- Carries a gearmotor's torque to two chain sprockets that raise a carriage. Datum: the machine's middle, right positive.
- Bearing units, 40 bore: from +/-489 to +/-538.
- Sprockets, 40 H7 bores for 12 x 8 keys: hubs from +/-562 to +/-602, chains at +/-596.5, pitch radius 76.
- The gearmotor's hollow shaft, 40 H7 with the same key width, 166 long, is centred at +275.
- A position sensor's stub is screwed into the right end at +755. It has an M10 thread and a 20 mm pilot, 6 long, and must run true.
- The beam's end plates stand at +/-769.
- Load: 2.6 kN on each chain, 391 N m in all. The gearmotor hangs on the shaft, and its torque arm, held 165 above the shaft, loads it with a further 2.4 kN, level and square to the shaft, at +410.
- Both chains must stay level within 1 mm.
- Six a year, indoors, damp.

Everything on this shaft has a 40 mm bore and slides on from an end, so I leave it one plain diameter without shoulders. It is C45 bright bar, 1,375 mm long, ground to 39.95 to slip into H7 bores, then zinc-plated.

The chain hangs 83 mm outside the bearing's middle. 2,600 N x 83 over 6,260 mm3 is 34 MPa there. The torque arm bends the shaft more: the right bearing takes 2,160 N of its 2.4 kN, and 155.5 mm further in, at the hollow shaft's end, that makes 336 N m. With the chains' 216 N m at right angles to it the sum is 399 N m, or 64 MPa; the gearmotor's weight eases it a little. C45 bears that easily, so stiffness matters more. Each sprocket takes 196 N m. The left one is 857 mm from the gearmotor and the right one 307, and the difference in twist comes to 0.4 mm at the chain.

Three round-ended keyways, 12 wide and 5 deep, are milled in one line: 36 long at +/-582 and 110 long at +275. They stay clear of the bearings.

The right end has a reamed 20 mm seat, 7 deep, ahead of the M10 thread. The seat centres the stub, since a thread alone would not. Both ends have 0.5 mm chamfers to lead the bores on.

The part in CadQuery (millimetres):

```python
"""Lift shaft."""

import cadquery as cq

PITCH = {4: 0.7, 5: 0.8, 6: 1, 8: 1.25, 10: 1.5, 12: 1.75, 14: 2, 16: 2}  # ISO 261 coarse
PORTAL_W = 1550
COLUMN_W = 150
COLUMN_OUT = PORTAL_W / 2
COLUMN_IN = COLUMN_OUT - COLUMN_W
TRACK_W = 40
TRACK_X = COLUMN_IN - TRACK_W
CHAIN_12B = dict(pitch=19.05, roller=12.07, inner=11.68, outer=22.7, plate=16.1, tooth=11)
SHAFT_D = 40
SHAFT_LEFT = -620
SHAFT_RIGHT = 755
SHAFT_LEAD = 0.5
SLIP = 0.05  # the shaft is ground f7 for H7 bores
SHAFT_R = (SHAFT_D - SLIP) / 2
KEY_W = 12
KEY_DEPTH = 5
SPROCKET_KEY_L = 36
GEAR_KEY_L = 110
SPROCKET_L = 40
GEAR_X = 275
STUB_THREAD = 18
PILOT_D = 20
PILOT_L = 6
PAD_STAND = 8
PAD_PLAY = 0.5
SIDE_OUT = TRACK_X - PAD_PLAY - PAD_STAND
COMB_T = 10
COMB_SPACER_T = 15
CHAIN_X = SIDE_OUT + COMB_SPACER_T + COMB_T / 2
SPROCKET_X = CHAIN_X + CHAIN_12B["tooth"] / 2 - SPROCKET_L / 2


def blind_threads(body, d, depth, plane):
    """Threads of that depth, with three pitches of core hole beyond."""
    body = body.copyWorkplane(plane).hole(d, depth)
    return body.copyWorkplane(plane).hole(core_d(d), depth + 3 * PITCH[d])


def core_d(d):
    return round(d - PITCH[d] + 0.01, 1)


KEYWAYS = ((SPROCKET_X, SPROCKET_KEY_L), (-SPROCKET_X, SPROCKET_KEY_L), (GEAR_X, GEAR_KEY_L))
PILOT_DEPTH, PILOT_POINT, SHAFT_THREAD = PILOT_L + 1, 0.3 * PILOT_D, PILOT_L + STUB_THREAD + 3

shaft = (
    cq.Workplane("YZ", origin=(SHAFT_LEFT, 0, 0))
    .circle(SHAFT_R)
    .extrude(SHAFT_RIGHT - SHAFT_LEFT)
    .edges("%CIRCLE")
    .chamfer(SHAFT_LEAD)
)

for x, length in KEYWAYS:
    keyway = (
        cq.Workplane("XY", origin=(x, 0, SHAFT_D / 2 - KEY_DEPTH))
        .slot2D(length, KEY_W)  # DIN 6885 A
        .extrude(KEY_DEPTH)
    )
    shaft = shaft.cut(keyway)

pilot = (
    cq.Workplane("XY")
    .polyline([
        (SHAFT_RIGHT, 0),
        (SHAFT_RIGHT, PILOT_D / 2),
        (SHAFT_RIGHT - PILOT_DEPTH, PILOT_D / 2),
        (SHAFT_RIGHT - PILOT_DEPTH - PILOT_POINT, 0),
    ])
    .close()
    .revolve(360, (0, 0, 0), (1, 0, 0))
)
shaft = shaft.cut(pilot)

result = blind_threads(shaft, 10, SHAFT_THREAD, cq.Workplane("YZ", origin=(SHAFT_RIGHT, 0, 0)))
```
